Two motor drivers in a drone give their heat to an upright aluminium flange just inside the body's side wall. We need a piece that carries this heat to the air outside, where the rotors' wash passes, and closes the wall at the same time.

The wall is 1.5 mm thick. Its slot measures 56 × 5 mm at the outer skin, with 1.5 mm corner radii, and tapers inward by 0.4 mm a side through the wall. The flange's face lies 5.2 mm inside the outer skin. A soft thermal pad, 46 × 3 mm and 1 mm thick when free, goes between and should be pressed to 0.75 mm.

Nothing may stand out from the skin. Rain and dust must stay out. 40,000 a year.

Heat must cross the wall while water must not, so the piece is a solid plug with its ribs on the outside and a closed back. It is 4.46 mm deep, which leaves the 0.75 mm the pad needs. The flat back, about 54.8 × 3.8 mm, covers the whole pad.

Seven pockets, 3.2 mm deep, leave six cross ribs between them. Their side walls add about 340 mm² to a face of 265 mm². The floor behind them is 1.3 mm thick.

The sides follow the slot's taper with 0.12 mm a side for adhesive, and the plug still cannot fall through. Over the taper, each 0.1 mm a side shifts the plug by 0.1 × 1.5 / 0.4 = 0.38 mm. If slot and casting each keep their size to ±0.1 mm, a tight pair with a gap of only 0.02 mm lacks 0.1 − 0.02 = 0.08 mm a side: the plug stands out by 0.3 mm, and the pad, with 1.05 mm of room, no longer touches. With 0.12 mm, a tight pair keeps 0.02 mm a side, and a loose one has 0.22 mm, which the adhesive fills. The sides stay unpainted, because paint would use up the gap. A flat plate on the skin holds the plug flush, against the pad's push, until the adhesive has set.

Die casting in A380 forms ribs this small at once. It asks for draft, and the pockets have 4°. The sides narrow all the way to the back, so the die parts at the rim of the outer face. The gate stands there, on the 2 mm of land at one end, and is trimmed flush before painting. Paint protects the face and the pockets outdoors. The drivers' temperature still has to be tested.

CAD program (build123d, mm):

```python
"""Flank cooler. A ribbed casting in the wall's slot ("short" in VENTS), closed behind: it gives the motor drivers' heat to the rotors' wash. z = 0 is the outer skin, z outward."""

import math
from build123d import *

DRAFT = 1
GAP = 0.1
FRAME_WALL = 1.5
PAD_GAP = 0.75
BELLY_SEAM_Z = 27
FLANK = 41
VENTS = {"long": (-3.5, 48.5, 72, 5.6, 0), "short": (-3, 94, 56, 5, 3)}  # y, z, length, height, slant
COOLER_TAPER = 0.4
SPREADER_X = (27.5, 36.9)


def tan(degrees):
    return math.tan(math.radians(degrees))


def outline(points, corner=0):
    face = Face(Wire.make_polygon([(*p, 0) for p in points]))
    return face.fillet_2d(corner, face.vertices()) if corner > 0 else face


def oblong(x0, x1, y0, y1, corner=0, grow=0):
    return outline([(x0 - grow, y0 - grow), (x1 + grow, y0 - grow), (x1 + grow, y1 + grow), (x0 - grow, y1 + grow)], corner and corner + grow)


def ruled(sections, plane=Plane.XY):
    """A solid with straight sides through (height, face) sections."""
    return Solid.make_loft([(plane.offset(z) * face).outer_wire() for z, face in sections], ruled=True)


def block(x0, x1, y0, y1, root, tip, corner=0, draft=DRAFT, plane=Plane.XY):
    """A drafted pad, rib or pocket that has its size at the tip and grows toward the root."""
    return ruled([(root, oblong(x0, x1, y0, y1, corner, abs(tip - root) * tan(draft))), (tip, oblong(x0, x1, y0, y1, corner))], plane)


def pad(x, y, size, root, tip, corner=0, draft=DRAFT, plane=Plane.XY):
    return block(x - size[0] / 2, x + size[0] / 2, y - size[1] / 2, y + size[1] / 2, root, tip, corner, draft, plane)


def cut(*tools):
    """Takes solids, or lists of them, out of the piece that is being built."""
    add([solid for tool in tools for solid in (tool if isinstance(tool, list) else [tool])], mode=Mode.SUBTRACT)


def flank_plane(y, z, slant=0, side=1):
    """On the flank's outside: x aft, z outward."""
    lean = math.radians(0.95)
    return Plane((side * (FLANK + (z - BELLY_SEAM_Z) * math.tan(lean)), y, z), (0, 1, 0), (side * math.cos(lean), 0, -math.sin(lean))).location * Rot(0, 0, side * slant)


def vent_outline(kind, grow=0):
    _, _, length, high, _ = VENTS[kind]
    return oblong(-length / 2, length / 2, -high / 2, high / 2, 1.5, grow)


def vent_place(kind, side):
    y, z, _, _, slant = VENTS[kind]
    return flank_plane(y, z, slant, side)


COOLER_DEPTH = vent_place("short", 1).position.X - SPREADER_X[1] - PAD_GAP

_, _, length, high, _ = VENTS["short"]
seat = lambda z: z * COOLER_TAPER / FRAME_WALL - 0.12  # room a side for tolerances and adhesive; the sides stay unpainted
with BuildPart() as cooler:
    add(ruled([(z, vent_outline("short", grow)) for z, grow in ((-COOLER_DEPTH, seat(-FRAME_WALL) - GAP), (-FRAME_WALL, seat(-FRAME_WALL)), (0, seat(0)))]))
    cut([pad(k * (length - 3.5) / 7, 0, (5.9, high - 3), 0.2, 1.3 - COOLER_DEPTH, 0.8, 4) for k in range(-3, 4)])

result = cooler.part
```
